Close an access opening in the side of a robot's elbow, and carry a 50 mm post inside it to which a coil of motor leads is tied. Take the upper left M4 thread as datum: the others lie at (56, 0), (56, −27) and (0, −34) mm. The opening spans 6 to 50 mm across and 6 to 28 mm down, and the post stands at (23, −18) on an M4 stud that must not stand out on the outside.

The machined seat reaches at least 5.4 mm beyond the screws, and its lower edge steps up by 7 mm about 24 mm from the datum. The leads pull with less than 10 N, 47 mm inside. Dust and spatter must stay out. The yearly number is 400.

The plate is a 66 × 44 mm blank of 2 mm DC01, cut by laser and powder coated. Its edge runs 5 mm outside the screw centres, at least 0.4 mm inside the seat, and its lower edge steps up with the seat. Four 4.5 mm holes take the screws.

The post loads the sheet with 10 N × 47 mm = 0.47 N m. The screws hold the plate on all sides of the post, at most 38 mm away, so 2 mm of steel is stiff enough.

The stud is pressed into a 4 mm hole and ends flush outside. A laser-cut hole is too rough and tapered for that fit, so this one is drilled and reamed in a jig. With the post on the plate, the technician ties the coil before closing the elbow, and plate and post come away together.

The model, in CadQuery:

```python
"""Side plate, seen from outside: the datum thread is at (141, 140), and the plate lies on its seat at z = 0."""

import cadquery as cq

CLEAR = {3: 3.4, 4: 4.5, 5: 5.5, 6: 6.6, 8: 9, 10: 11}

SIDE_PLATE = [(136, 145), (202, 145), (202, 108), (166, 108), (164, 101), (136, 101)]
SIDE_SCREWS = [(141, 140), (197, 140), (197, 113), (141, 106)]
THICK = 2

LEAD_POST = (164, 122)

plate = (
    cq.Workplane("XY")
    .polyline(SIDE_PLATE)
    .close()
    .extrude(THICK)
    # outer corners
    .edges("|Z and (<X or >X)")
    .fillet(4)
    # the step in the lower edge
    .edges("|Z")
    .edges(cq.selectors.BoxSelector((163, 100, -1), (167, 109, THICK + 1)))
    .fillet(3)
)

plate = (
    plate.faces(">Z")
    .workplane(origin=(0, 0, 0))
    .pushPoints(SIDE_SCREWS)
    .hole(CLEAR[4])
    .faces(">Z")
    .workplane(origin=(0, 0, 0))
    .pushPoints([LEAD_POST])
    .hole(4)
)

result = plate
```
